A 300 kg battery tray hangs between two rails in a cart and is drawn out sideways by a pallet truck. Design the rail, one form for both sides. Take x and y from the cart's middle, y toward the exit, z from the floor.
- The tray has a 5 mm thick ledge on each side, reaching x = 321, underside z = 200, from y = -425 to 715.
- Below the ledge the tray's side is at x = 286.
- The truck lifts the tray 15 mm by its floor; the lift must end by 25 mm.
- The rail is welded to two 50 mm posts with inner faces at x = 328, centred on y = ±440.
- The skirt's inner face is at y = 724.
- An M10 cap screw with a 20 mm washer locks the ledge from above at x = 305, y = 665.
- 120 a year.

A channel lying open toward the tray does three jobs at once. Its lower flange carries the ledge, its back guides it with 2 mm of play, and its upper flange ends the lift. A 40 x 40 x 5 mm section is 30 mm high inside, so a 5 mm ledge can rise exactly 25 mm. The flange tips at x = 288 clear the tray's side by 2 mm.

Half the battery, 1.5 kN spread over 880 mm between posts, bends it to about 25 MPa. The length is 1,180 mm: from the far edge of the inner post to 9 mm short of the skirt.

The lock screw drops through a 22 mm hole in the upper flange, which passes its washer, into an M10 thread in the lower one. Both ends are drilled alike, so one sawn piece serves left and right.

CAD program (CadQuery, mm):

```python
"""Tray rail, drawn along z with +x up and +y toward the tray. Its origin lies at x = 328, y = 125, z = 215 in the cart.
The tray's bolt drops through the upper flange, toward +x, into the lower. Both ends are alike, so that one piece serves on either side."""

import cadquery as cq

pan_l = 562
bearer_wall = 5
guide_h, guide_flange, guide_wall, guide_l, guide_y, guide_play = 40, 40, 5, 1180, 125, 2
guide_out = pan_l / 2 + bearer_wall + guide_play + guide_flange
tray_lock_x = 305
tray_lock_y = 665
tray_lock_access = 22


def channel(height, flange, wall, length):
    """Its back lies on y = 0."""
    inside = cq.Workplane("XY").box(height - 2 * wall, flange, length, centered=(True, False, True))
    return (
        cq.Workplane("XY")
        .box(height, flange, length, centered=(True, False, True))
        .cut(inside.translate((0, wall, 0)))
    )


rail_locks = [(guide_out - tray_lock_x, k * (tray_lock_y - guide_y)) for k in (-1, 1)]

rail = channel(guide_h, guide_flange, guide_wall, guide_l)
for side, d in ((1, tray_lock_access), (-1, 10)):
    rail = rail.cut(cq.Workplane("YZ").pushPoints(rail_locks).circle(d / 2).extrude(side * guide_h))

result = rail
```
